Between a lamp's clear window and its LED board, a piece is needed that throws stray light forward, hides the board and locates it. Positions are from the middle of the window, seen from the board's side with y up. The window's clear field is 78 x 58.5 mm with 9 mm corner radii, less a tongue 25.5 mm wide at its end, y = -0.7, that spreads 19° a side up to the top edge and has 6 mm radii at its four corners; there are 2 mm of hidden border all round. The board is 1 mm thick and has 22 LEDs, each 3.5 mm along x and 2.8 along y: seven at 10.5 mm pitch on y = -20.4 and -10.2, four at x = ±21 and ±31.5 on y = 0, and four at x = ±28 on y = 10.2 and 20.4. It also has 2.2 mm holes at (±37.5, -14), and a resistor and two solder joints round (20, -27.5). Window and board can be up to 4 mm apart. Make 200,000 a year for outdoor use.

White ASA keeps its colour behind a sunlit window, and a polished mould cavity gives the gloss without a coating.

The piece is 3 mm thick. Its border bears on the window, while the field stands 0.6 mm back so that the visible face doesn't rub. Each LED lies in a six-sided cup, 8 mm across flats and 1.4 mm deep, with walls at 40° that turn side light forward. The holes are 4.2 x 3.3 mm, which leaves about 0.3 mm round an LED for placing errors. Under the cups 1 mm of plate remains, so there are no feather edges.

Two 2 mm pegs enter the board's holes, and a pocket 1.4 mm deep clears the resistor and the joints.

CAD program (CadQuery, mm):

```python
"""Centre reflector, seen from the LED board's side: z = 0 bears on the window, and the pegs point to +z."""

import math
import cadquery as cq

PLAY = 0.2
OPENING_W, OPENING_H, OPENING_R = 78, 58.5, 9
TONGUE_W, TONGUE_Y, TONGUE_ANGLE, TONGUE_R = 25.5, -0.7, 19, 6
LIP = 1
LAP = 2
REFLECTOR_H, REFLECTOR_T = 3, 2.4
CUP_AF, CUP_DEPTH, CUP_ANGLE = 8, 1.4, 40
LED_HOLE = (4.2, 3.3)  # round a 2835 LED
POCKET, POCKET_DEPTH = (20, 4.4), 1.4  # for the resistor and the solder joints
LED_BOARD_T = 1
PEG_D = 2
PITCH_X, PITCH_Y, HORN_X = 10.5, 10.2, 28
CENTRE_LEDS = [(i * PITCH_X, j * PITCH_Y) for j in (-2, -1, 0) for i in range(-3, 4) if j < 0 or abs(i) > 1]
CENTRE_LEDS += [(s * HORN_X, j * PITCH_Y) for s in (-1, 1) for j in (1, 2)]
CENTRE_PEGS = [(-37.5, -14), (37.5, -14)]
CENTRE_FEED = (20, -27.5)


def level(z):
    return cq.Workplane("XY", origin=(0, 0, z))


def tan(angle):
    return math.tan(math.radians(angle))


def grown(shape, by):
    """The shape offset outward."""
    return cq.Workplane("XY").add(shape).toPending().offset2D(by)


def centre_opening():
    x, y = OPENING_W / 2, OPENING_H / 2
    top = TONGUE_W / 2 + (y - TONGUE_Y) * tan(TONGUE_ANGLE)
    points = [
        (-x, -y),
        (x, -y),
        (x, y),
        (top, y),
        (TONGUE_W / 2, TONGUE_Y),
        (-TONGUE_W / 2, TONGUE_Y),
        (-top, y),
        (-x, y),
    ]
    wire = cq.Wire.makePolygon([cq.Vector(*p) for p in points], close=True)
    wire = wire.fillet2D(TONGUE_R, [v for v in wire.Vertices() if abs(v.X) < x - OPENING_R])
    return wire.fillet2D(OPENING_R, [v for v in wire.Vertices() if abs(v.X) > x - OPENING_R])


opening = centre_opening()
leds = CENTRE_LEDS
pegs = CENTRE_PEGS
feed = CENTRE_FEED

front = REFLECTOR_H - REFLECTOR_T
cups = level(front).pushPoints(leds).polygon(6, CUP_AF / math.cos(math.pi / 6)).extrude(CUP_DEPTH, taper=CUP_ANGLE)
led_holes = level(0).pushPoints(leds).rect(*LED_HOLE).extrude(REFLECTOR_H)
pocket = level(REFLECTOR_H).center(*feed).rect(*POCKET).extrude(-POCKET_DEPTH)

result = (
    grown(opening, LAP)
    .extrude(REFLECTOR_H)
    .cut(grown(opening, PLAY).extrude(front))
    .cut(cups)
    .cut(led_holes)
    .cut(pocket)
    .union(level(REFLECTOR_H).pushPoints(pegs).circle(PEG_D / 2).extrude(LED_BOARD_T + LIP))
)
```
